This part lies on the forearm in a toy dart glove and carries all the rest. Millimetres; x rearward and z up from the wrist axis, y from the middle to either side.
- Bearings at x/z: wrist pinion 3.2 at 0/0, from y 19.8; gear axle 3.6 at −24/0, from y 15.5; roller stubs 3.6 at −24/17.9, from y 17.4; lift's cross pin 3 at 28/2.4.
- 2.6 screws: gear housings, x/z −46/−5.5 (face y 18.9) and 19/−4 (y 23); front block, x/y −40.5/12.4 (z 5.8); housing cover, 83.5/8.9 (z 21.4); dart clip, 107/7.4 and 123/−7.4 (z −10.2); rear cap, y/z 19.2/−7.4 (x 135.8).
- Lift bars slide at y 11.9–14.9, above z −8.4.
- Crosshead, x 54–57.5, moves 22.6 rearward between stops.
- Drum 24.5, axis z 11, rests at x 115.
- Cuff slides 57.5, locking on teeth of pitch 3.8, y 26.5–28, z −3.2–4.
- Lift's release yoke, from x 128 to the rear cap, rests on the floor and on the side walls at z −4.8, and lifts 3.
- 50,000 yearly.

So many bearings and screws in one frame ask for a single moulding, in ABS for toughness. It is an open channel with a 1.6 mm floor. The side walls run from y 15.25 to 23, far too thick to mould solid, so I make them double and core them from below between webs. That leaves two 1.6 mm skins, joined by the top and the webs. Solid blocks stay at the wrist pinions' journals, the cross pin and the screws. So does the wall round the gear axles, from x −32 to −13, which ends at y 18.9 and is 3.65 mm thick. The last bay, from x 119.5, is cored from above.

The toothed rails stand out at the sides, and the parting runs along their underside, so the teeth come out of the main tool. Slides form the cross holes and the rear screw holes.

Two posts rise from the floor for the housing cover, cored from below. Ribs on the floor stop the crosshead at both ends, and another rib, cut to the drum's curve, is its saddle. Two prongs at x −24 cradle the rollers from below. Toward the front, the channel's upper edges are bevelled to lead the lift bars in.

The model, in CadQuery:

```python
"""Chassis."""

import cadquery as cq

LEFT, RIGHT = -1, 1
SIDES = (LEFT, RIGHT)
WALL = 1.6
DRAFT, FINE, LEAD_IN = 1, 0.6, 30  # degrees; FINE on faces that guide or seal
PILOT_D, CLEAR_D, WELL_D, BOSS_D = 2.08, 2.9, 5.5, 5.4  # for 2.6 mm tapping screws
MODULE = 1
PINION_TEETH = 10
HUB_TEETH, WHEEL_TEETH = 18, 30
DRIVE_TEETH = 15
PINION_R, DRIVE_R = MODULE * PINION_TEETH / 2, MODULE * DRIVE_TEETH / 2
WHEEL_X = -MODULE * (HUB_TEETH + WHEEL_TEETH) / 2
AXLE_D, JOURNAL_D, JOURNAL_PLAY = 3.6, 3.2, 0.25  # the large gears' axles; the pinions' journals, small against their pitch circles
JOURNAL_Y = (19.8, 59.8)
PULL = 25  # travel of the trigger
STROKE = PULL / PINION_R * HUB_TEETH / WHEEL_TEETH * DRIVE_R  # travel of the carriage
MOST = STROKE + 0.1
ROLLER_D = 7.4
STUB_D = 3.6
ROLLER_REACH = ROLLER_D / 2 + 0.02
NOSE_X, SHOULDER_X, STEP_X, TAIL_X = -60, -13, 127.8, 135.8
NOSE_Y, CHANNEL_Y, CHASSIS_Y = 18.9, 15.25, 23
BELLY_Z, FLOOR_Z, STEP_Z, LEDGE_Z = -10.2, -8.6, -4.8, 5.8
RAIL_X, RAIL_Z, RAIL_ROOT_Y, RAIL_TIP_Y, RAIL_PITCH = (30.2, 121), (-3.2, 4), 26.5, 28, 3.8
HOUSING_SCREWS = [(-46, -5.5, NOSE_Y), (19, -4, CHASSIS_Y)]  # x, z and the face that they enter
BLOCK_SCREW, POST, POST_Z = (-40.5, 12.4), (83.5, 8.9), 21.4  # x, y
CLIP_SCREWS = [(107, 7.4), (123, -7.4)]
CAP_SCREWS = [(19.2, -7.4), (16.6, 22.6)]  # y, z: into the chassis, into the housing cover
AXIS_Z = 11
TOP_RACK_Z = 14.2
CROSSHEAD_X = (54, 56, 57.5)
DRUM_D = 25.2
CAM_RAMP = 13
INDEXED_AT = (17.3, 1.2)
INDEX_PINS = (83.9, 98.3)
CAM_X = (INDEX_PINS[0] + INDEXED_AT[0] - CAM_RAMP, INDEX_PINS[1] + INDEXED_AT[1] + CAM_RAMP)  # points of the front and rear teeth
FOOT_X = 28
FOOT_Z = 2.4
FOOT_PIN_D = 3
CUFF_X = (27.8, 58.4)
CUFF_MID = sum(CUFF_X) / 2
PLAN, SIDE, END = "XY", "XZ", "YZ"  # sketches in (x, y) over z, in (x, z) toward the left, in (y, z) toward the rear
ROLLER_Z = TOP_RACK_Z + ROLLER_REACH


def bar(x0, x1, y0, y1, start, end, draft=DRAFT, r=0):
    """A rectangle in plan, extruded from one level to another, narrowing by the draft."""
    sketch = cq.Workplane(PLAN, origin=((x0 + x1) / 2, (y0 + y1) / 2, start)).rect(x1 - x0 - 2 * r, y1 - y0 - 2 * r)
    if r:
        sketch = sketch.offset2D(r)
    return sketch.extrude(end - start, taper=draft)


def discs(plane, places, d, start, end, draft=DRAFT):
    """Discs extruded from one level of their plane to another, narrowing by the draft."""
    return cq.Workplane(plane).workplane(offset=start).pushPoints(places).circle(d / 2).extrude(end - start, taper=draft)


def pair(solid):
    """A solid with its mirror image across y = 0."""
    return solid.mirror("XZ", union=True)


def pilots(plane, places, start, end):
    return discs(plane, places, PILOT_D, start, end, FINE)


def to_both(place):
    return [(place[0], side * place[1]) for side in SIDES]


parting = RAIL_Z[0]
# The body narrows to both sides of the parting
chassis = (
    bar(SHOULDER_X, TAIL_X, -CHASSIS_Y, CHASSIS_Y, parting, BELLY_Z, FINE)
    .union(bar(SHOULDER_X, TAIL_X, -CHASSIS_Y, CHASSIS_Y, parting, LEDGE_Z, FINE))
    .union(bar(NOSE_X, 0, -NOSE_Y, NOSE_Y, parting, BELLY_Z, FINE, 2))
    .union(bar(NOSE_X, 0, -NOSE_Y, NOSE_Y, parting, LEDGE_Z, FINE, 2))
)

# Rails, with the teeth that lock the cuff
tooth = (
    cq.Workplane(PLAN, origin=(0, 0, parting))
    .polyline([(-1.75, RAIL_ROOT_Y - 1), (1.75, RAIL_ROOT_Y - 1), (0.75, RAIL_TIP_Y), (-0.75, RAIL_TIP_Y)])
    .close()
    .extrude(RAIL_Z[1] - RAIL_Z[0], taper=FINE)
    .val()
)
teeth = (
    cq.Workplane(PLAN)
    .pushPoints([(CUFF_MID + (k - 2.5) * RAIL_PITCH, 0) for k in range(23)])
    .eachpoint(lambda place: tooth.moved(place))
)
rail = bar(*RAIL_X, CHASSIS_Y - 1, RAIL_ROOT_Y, *RAIL_Z, FINE).union(teeth)
chassis = chassis.union(pair(rail))
chassis = chassis.cut(
    pair(bar(RAIL_X[0] + WALL, RAIL_X[1] - WALL, CHASSIS_Y + 0.2, RAIL_ROOT_Y - 1.3, parting, RAIL_Z[1] - WALL, FINE))
)

# Channel, wider in the nose
chassis = chassis.cut(bar(NOSE_X + WALL, -32, -NOSE_Y + WALL, NOSE_Y - WALL, LEDGE_Z, FLOOR_Z, FINE))
chassis = chassis.cut(bar(-50, TAIL_X + 5, -CHANNEL_Y, CHANNEL_Y, LEDGE_Z, FLOOR_Z, FINE))

# Each side wall is double, and cored from below between its webs.
hollow = CHANNEL_Y + WALL, CHASSIS_Y - WALL
bays = [
    (SHOULDER_X + WALL, 16.8, hollow[0], JOURNAL_Y[0]),  # passes behind the bearing
    (SHOULDER_X + WALL, -3.2, *hollow),
    (3.2, 16.8, *hollow),
    (21.2, 25.8, *hollow),
    (30.2, 72, *hollow),
    (73.5, 118, *hollow),
]
for bay in bays:
    chassis = chassis.cut(pair(bar(*bay, BELLY_Z, LEDGE_Z - WALL, FINE)))
chassis = chassis.cut(
    pair(bar(CUFF_X[1] + 1.5, CUFF_X[1] + 6, hollow[1] - 0.5, CHASSIS_Y + 1, BELLY_Z, BELLY_Z + 2.6))
)
chassis = chassis.cut(
    bar(-31, 20, -CHANNEL_Y - 0.6, CHANNEL_Y + 0.6, LEDGE_Z, LEDGE_Z - 1.4, LEAD_IN)  # leads the lift bars in
)
chassis = chassis.cut(pair(bar(119.5, STEP_X + 0.4, *hollow, LEDGE_Z, FLOOR_Z, FINE)))
chassis = chassis.cut(bar(STEP_X - 0.1, TAIL_X + 5, -30, 30, LEDGE_Z, STEP_Z, FINE))
slope = (
    cq.Workplane(SIDE, origin=(0, -19, 0))
    .polyline([(RAIL_X[1] + 0.3, LEDGE_Z + 0.1), (STEP_X - 1, STEP_Z), (STEP_X + 1, STEP_Z), (STEP_X + 1, LEDGE_Z + 0.1)])
    .close()
    .extrude(11)
)
chassis = chassis.cut(pair(slope))

# Posts of the housing cover, the carriage's two stops and the drum's saddle
chassis = (
    chassis.union(discs(PLAN, to_both(POST), 5.75, FLOOR_Z, POST_Z, FINE))
    .cut(discs(PLAN, to_both(POST), 3, BELLY_Z, POST_Z - 9.5, FINE))
    .cut(pilots(PLAN, to_both(POST), POST_Z, POST_Z - 8))
    .union(pair(bar(CROSSHEAD_X[2] + MOST, POST[0] - 2, POST[1] - 0.7, POST[1] + 0.7, FLOOR_Z, 3, FINE)))
    .union(bar(CROSSHEAD_X[0] - 1.6, CROSSHEAD_X[0], -11, 11, FLOOR_Z, 2, FINE))
    .union(bar(CAM_X[1] + 2, CAM_X[1] + 2 + WALL, -11, 11, FLOOR_Z, 3, FINE))
    .cut(discs(END, [(0, AXIS_Z)], DRUM_D - 0.5, CAM_X[1] + 1, CAM_X[1] + 5, 0))
)

# Two prongs cradle the top rollers until the front block shuts them in
chassis = chassis.union(
    pair(bar(WHEEL_X - 1.8, WHEEL_X + 1.8, 16.4, NOSE_Y - 0.2, LEDGE_Z, ROLLER_Z - 1.4, FINE))
).cut(discs(SIDE, [(WHEEL_X, ROLLER_Z)], STUB_D + JOURNAL_PLAY, -NOSE_Y, NOSE_Y, 0))

# Bosses of the front block and the gear housings
x, y = BLOCK_SCREW
chassis = chassis.union(pair(bar(x - 3.2, x + 3.2, y, NOSE_Y - 1, FLOOR_Z, LEDGE_Z)))
chassis = chassis.union(discs(PLAN, to_both(BLOCK_SCREW), 8.4, FLOOR_Z, LEDGE_Z))
x, z, _ = HOUSING_SCREWS[0]
chassis = chassis.union(pair(bar(x - 2.8, x + 2.8, 10.5, NOSE_Y - 1, FLOOR_Z, z + BOSS_D / 2)))
seat = LEDGE_Z - WALL
chassis = (
    chassis.cut(discs(PLAN, to_both(BLOCK_SCREW), WELL_D + 0.02 * (seat - BELLY_Z), BELLY_Z, seat, FINE))
    .cut(discs(PLAN, to_both(BLOCK_SCREW), CLEAR_D, seat, LEDGE_Z, FINE))
    .cut(bar(-38, 20, -9, 9, FLOOR_Z, BELLY_Z, r=3))
    .cut(discs(PLAN, CLIP_SCREWS, CLEAR_D, FLOOR_Z, BELLY_Z))
)
for x, z, face in HOUSING_SCREWS:
    chassis = chassis.cut(pair(pilots(SIDE, [(x, z)], face + 0.1, face - 7)))
chassis = (
    chassis.cut(pair(discs(SIDE, [(WHEEL_X, 0)], AXLE_D + JOURNAL_PLAY, NOSE_Y, CHANNEL_Y - 1, FINE)))
    .cut(pair(discs(SIDE, [(0, 0)], JOURNAL_D + JOURNAL_PLAY, CHASSIS_Y, JOURNAL_Y[0] - 0.5, FINE)))
    .cut(pair(discs(SIDE, [(FOOT_X, FOOT_Z)], FOOT_PIN_D + 0.25, CHASSIS_Y, CHANNEL_Y - 1, FINE)))
)
y, z = CAP_SCREWS[0]
chassis = chassis.cut(pilots(END, [(-y, z), (y, z)], TAIL_X + 0.1, TAIL_X - 7))

result = chassis
```
